- Lower half of the mount that joins a main thruster to its arm. The pod is laid in, and a cap closes over it.
- Datum: the pod's axis at the mount's middle; x is outboard, y down, z along the pod.
- Pod: Ø61 mm, with a 3 mm key pin standing out 3.5 mm at x = 30.5, y = 0.
- Cap: meets this part at y = 0 with a 1 mm gap. M3 screws at x = 39, z = ±11, with nuts, and at x = −39, z = ±19.5.
- Tube guards bolt on under three of these screws, on faces at y = 8.5.
- Arm: Ø20 mm tube along x, at y = 15, ending at x = −32. An 8 mm cable passes from pod to arm.
- Load: 150 N along z, both ways; motor torque up to 3.5 N m.
- Sea water. 200 a year.

A half shell, two lugs and an offset sleeve would waste most of a milled block. I cast it by the lost-wax process in A356 and machine only the bores, the keyway and the holes.

The shell is 40 mm long with a 3.5 mm wall. The key pin lies partly in a slot in the outer lug's face and partly in the cap, so the pod can neither slide nor turn.

The sleeve is 28 mm across, 4 mm thick round the arm, and takes 20 mm of it. The bore steps down to 16 mm there, which gives the arm a stop and lets the cable through. Two M4 screws from opposite sides key the tube. At their holes the thrust's moment is 150 × 46 = 6,900 N mm; over the 1,260 mm³ left beside them that is about 5.5 MPa, so castable walls set the thickness.

The inner lug's screws stand 19.5 mm off the middle to clear the sleeve. They are tapped here, and the outer ones pass through to nuts.

The model, in CadQuery:

```python
"""Main collar."""

import cadquery as cq

CLEAR = {2.5: 2.8, 3: 3.4, 4: 4.5, 5: 5.5, 6: 6.6}
SIDES = (1, -1)

POD = 61
KEY_PIN = 3
KEY_LENGTH = 6
ARM_WALL = 2
COLLAR_LENGTH = 40
COLLAR_D = 68
COLLAR_GAP = 1
MAIN_ARM_D, MAIN_ARM_DROP, MAIN_ARM_START, MAIN_SLEEVE_D, MAIN_SLEEVE_END, MAIN_SET_AT = 20, 15, 32, 28, 52, 46
LUG_X, LUG_T, LUG_LENGTH, LUG_SCREWS, INNER_LUG_SCREW = 39, 8.5, 48, (-11, 11), 19.5


def collar_holes():
    """The inner lug of the lower half is tapped."""
    lug_face = cq.Workplane("XZ", origin=(0, LUG_T, 0))
    outer = lug_face.pushPoints([(LUG_X, z) for z in LUG_SCREWS]).circle(CLEAR[3] / 2).extrude(LUG_T)
    inner = lug_face.pushPoints([(-LUG_X, s * INNER_LUG_SCREW) for s in SIDES]).circle(3 / 2).extrude(LUG_T)
    set_screws = (
        cq.Workplane("XY", origin=(-MAIN_SET_AT, MAIN_ARM_DROP, 0))
        .circle(4 / 2)
        .extrude(MAIN_SLEEVE_D / 2, both=True)
    )
    return outer.union(inner).union(set_screws)


def collar_keyway():
    """In the outer lug's face, for the barrel's pin."""
    return (
        cq.Workplane("XZ", origin=(POD / 2, 0, 0))
        .rect(2 * KEY_LENGTH, KEY_PIN + 0.1)
        .extrude(-(KEY_PIN / 2 + 0.05))
        .edges("|Y")
        .fillet(1.4)
    )


def collar_sleeve_bores():
    mouth = cq.Workplane("YZ", origin=(-MAIN_SLEEVE_END, MAIN_ARM_DROP, 0))
    passage = mouth.circle(MAIN_ARM_D / 2 - ARM_WALL).extrude(MAIN_SLEEVE_END - 14)
    socket = mouth.circle((MAIN_ARM_D + 0.05) / 2).extrude(MAIN_SLEEVE_END - MAIN_ARM_START)
    return passage.union(socket)


def collar_casting():
    ring = (
        cq.Workplane("XY")
        .circle(COLLAR_D / 2)
        .extrude(COLLAR_LENGTH / 2, both=True)
        .faces("|Z")
        .edges()
        .chamfer(1)
    )
    lugs = cq.Workplane("XY").box(2 * LUG_X + 10, 2 * LUG_T, LUG_LENGTH)
    sleeve = (
        cq.Workplane("YZ", origin=(-MAIN_SLEEVE_END, MAIN_ARM_DROP, 0))
        .circle(MAIN_SLEEVE_D / 2)
        .extrude(MAIN_SLEEVE_END - 18)
    )
    barrel = cq.Workplane("XY").circle(POD / 2).extrude(LUG_LENGTH, both=True)
    lower = (
        cq.Workplane("XZ", origin=(0, COLLAR_GAP / 2, 0))
        .rect(198, 198)
        .extrude(99)
    )
    return ring.union(lugs).union(sleeve).cut(barrel).cut(lower)


result = (
    collar_casting()
    .cut(collar_keyway())
    .cut(collar_sleeve_bores())
    .cut(collar_holes())
)
```
